A prosthetic thumb swings across the palm on a shaft with two bearings. The front one is in a nylon mount; please design the holder of the rear one, which is put on last so that the shaft can go in first.

Datum: the shaft's axis at the block's front face, x across, y forward, z up. The shaft's 3 mm journal runs in a bronze bush, 6 mm outside and 3 mm long, flush with the front. A position sensor, 11 × 11 mm, is glued to that face.

The mount offers a flat seat at z = -5.7, 13.5 mm long, in a channel 0.7 mm deep from x = -11.53 to 4.73. It has an M3 insert at (0, -8) and an M2.5 insert at (-8.3, -8.5). Screws go in from above, through a window in the palm.

The thumb loads the bush with up to about 60 N in any direction. Dry use, 100 a year.

The bush must sit tight and stay in line with the other bearing, for years and with 60 N changing sides. I mill the block from 6061-T6 bar in three set-ups; a metal seat holds the bush with a press fit of only 0.02 mm.

The seat is 3 mm deep. Behind it the bore narrows to 4 mm, which gives the bush a shoulder and still clears the journal.

The body is 9.4 mm wide and 10.4 mm high. An M3 screw goes straight down through it on the shaft's line, 8 mm back, clear of the bore. A sideways load tries to tip the block, so a toe 2.5 mm thick widens its foot to x = -11.5 and takes the M2.5 screw. Its low height leaves room for the screw's head.

Block and toe together fill the channel with 0.03 mm a side. The channel sets the block sideways and takes that load; the screws hold it down and, by friction, along the shaft.

The part in CadQuery (millimetres):

```python
"""Bearing block. The swing axis is its y axis, and its front face y = 0."""

import cadquery as cq

LEAD_IN = 0.3
SINK = (2.9, 1.35)
BUSH = (3, 6, 3)  # sintered bronze: bore, outside, length
SEAT_RELIEF = 4
METAL_SEAT = BUSH[1] - 0.02
BLOCK_Y, BLOCK_W, BLOCK_FOOT, BLOCK_SCREW_Y, BLOCK_HOLE = (25.5, 39), 9.4, 5.7, 31, 3.4  # rear bearing block; its foot lies so far below the axis
TOE, TOE_SCREW = (11.5, 2.5), (-8.3, -8.5)  # its toe: reach from the axis and thickness; the second screw

BLOCK_L = BLOCK_Y[1] - BLOCK_Y[0]

half, toe = BLOCK_W / 2, TOE[1] - BLOCK_FOOT

part = (
    cq.Workplane("XY")
    .box(half + TOE[0], BLOCK_L, half + BLOCK_FOOT, centered=False)
    .translate((-TOE[0], -BLOCK_L, -BLOCK_FOOT))
    .edges("|Z")
    .fillet(0.8)
)
part = part.cut(
    cq.Workplane("XY")
    .box(TOE[0] - half, BLOCK_L, half - toe, centered=False)
    .translate((-TOE[0], -BLOCK_L, toe))
)

part = part.cut(cq.Workplane("XZ").circle(METAL_SEAT / 2).extrude(BUSH[2]))
part = part.faces(">Y").edges("%CIRCLE").chamfer(LEAD_IN)
part = part.cut(cq.Workplane("XZ").circle(SEAT_RELIEF / 2).extrude(BUSH[2] + 1))

screws = cq.Workplane("XY", origin=(0, 0, -BLOCK_FOOT))
part = part.cut(screws.center(0, BLOCK_SCREW_Y - BLOCK_Y[1]).circle(BLOCK_HOLE / 2).extrude(half + BLOCK_FOOT))
part = part.cut(screws.center(*TOE_SCREW).circle(SINK[0] / 2).extrude(TOE[1]))

result = part
```
